In the drone's battery, 13 pouch cells stand side by side at a pitch of 12 mm and are wired in series. Their tabs, 25 mm wide and 0.6 mm thick, come up through slots in a circuit board. Design the conductor that joins one cell's tab to the next cell's on top of the board. Datum: the board's upper face, midway between the two tabs, whose facing sides are 11.4 mm apart. The tabs are nickel-clad and can be trimmed to any height up to 4 mm. The current is 125 A in hover and 290 A for seconds. The joint is made by hand from above and potted afterwards. Twelve per pack, 36,000 a year.

Current and an easy joint settle this one. A plain copper bar fills the space between the tabs: 11.4 mm long in the direction of the current and as wide as the tabs, 25 mm. Each tab then lies flat against a sawn end, where solder can run in from above.

At 2 mm thick the section is 50 mm², or 2.5 A/mm² in hover and 5.8 in bursts. Its resistance is about 4 microohms, so it makes 125² × 0.000004 = 0.06 W. A thicker bar would gain nothing useful and would draw more heat out of the iron.

It is sawn from flat stock, with no bend or hole. Tumbling takes off the burrs, and tin plating keeps it solderable in store.

The part in build123d (millimetres):

```python
"""Cell link."""

from functools import cache
from build123d import *

DRAFT = 1
CELL = (12, 122, 152)
TAB = (0.6, 25)
CELL_LINK = (CELL[0] - TAB[0], TAB[1], 2)
Z = Vector(0, 0, 1)


def drafted(sketch, amount, draft=DRAFT, mode=Mode.ADD):
    """Extrudes a sketch with draft, to either side of its plane."""
    solids = [Solid.extrude_taper(face, Z * abs(amount), draft) if draft else Solid.extrude(face, Z * abs(amount)) for face in sketch.sketch_local.faces()]
    add([sketch.workplanes[0].location * (solid if solid.center().Z * amount > 0 else solid.mirror(Plane.XY)) for solid in solids], mode=mode)


def pads(plane, points, length, width, radius, amount, draft=DRAFT, mode=Mode.ADD):
    """Rounded rectangles on a plane, extruded with draft."""
    with BuildSketch(plane) as outline:
        with Locations(*points):
            RectangleRounded(length, width, radius) if radius else Rectangle(length, width)
    drafted(outline, amount, draft, mode)


def pad(at, length, width, radius, amount, draft=DRAFT, mode=Mode.ADD):
    pads(Plane.XY.offset(at[2]), [at[:2]], length, width, radius, amount, draft, mode)


def flat_bar(size):
    with BuildPart() as bar:
        pad((0, 0, 0), *size[:2], 0, size[2], 0)
    return bar.part


@cache
def make_cell_link():
    return flat_bar(CELL_LINK)


result = make_cell_link()
```
